- Two battery packs lie side by side on the floor of an unmanned helicopter, held down by straps. This piece keeps them from sliding lengthwise; one sits at each end.
- Datum: the floor's top face and the centre line between the packs.
- The packs stand on 5 mm pads. Each is 66 mm wide, with its inner side 1 mm from the centre line.
- The floor is 2 mm sheet with two 3.4 mm holes at 22 mm either side of the centre line. Their line lies 6 mm beyond the packs' end faces. Screws can come from below.
- The rear stop lies between two side frames, 64 mm apart. Behind it a spacer joins them, 12.5 mm from the packs' end faces.
- Load: two packs of 1.9 kg at 4 g, 150 N along the floor.
- To change packs, the user lifts them by no more than 9 mm, for the side frames pass 9.4 mm above them, and slides them out over the stop. Nothing may snag their wrapping.
- 300 a year.

The height is a compromise: enough to catch the packs, low enough to lift them over. At 12 mm it overlaps packs on 5 mm pads by 7 mm, and a lift of 7.5 mm clears it. The outer top edges are rounded to 2 mm so that they do not cut the wrapping. The packs slide over the nut pockets too, and plain mouths would be sharp enough to snag it. So I countersink them at 45 degrees to 8 mm. The pockets are 6.7 mm across their corners, so this takes about 0.6 mm off the edge there and more along the flats. It runs a little into the outer rounding and ends above the nuts.

It is 62 mm long, so it meets about 30 mm of each pack, and 11 mm thick, which leaves 0.5 mm before the packs touch.

I print it in PA12 powder. Three hundred a year do not pay for a mould, and the hexagonal nut pockets come free. They start 5 mm above the floor and sink the M3 lock nuts and screw ends below the top, so nothing metal faces a battery. Beside each nut about 2 mm of wall remains. At 150 N the tipping moment is only 1.3 N m, shared by two screws.

The part in CadQuery (millimetres):

```python
"""Battery stop."""

import math

import cadquery as cq

CLEAR = {3: 3.4, 4: 4.5, 6: 6.6}  # ISO 273, medium
STOP, STOP_BOLTS, STOP_NUT = (11, 62, 12), (-22, 22), 5  # a stop at each end of the packs, with its nuts sunk in it
STOP_MOUTH = 8  # the nut pockets are countersunk to this width, for the packs slide over them

bolts = [(0, y) for y in STOP_BOLTS]

stop = (
    cq.Workplane("XY")
    .box(*STOP, centered=(True, True, False))
    .faces(">Z")
    .edges()
    .fillet(2)
    .faces(">Z")
    .workplane(origin=(0, 0, STOP[2]))
    .pushPoints(bolts)
    .polygon(6, 2 * 2.9 / math.cos(math.pi / 6))
    .cutBlind(STOP_NUT - STOP[2])
    .faces(">Z")
    .workplane(origin=(0, 0, STOP[2]))
    .pushPoints(bolts)
    .cskHole(CLEAR[3], STOP_MOUTH, 90)  # 45 degrees
)

result = stop
```
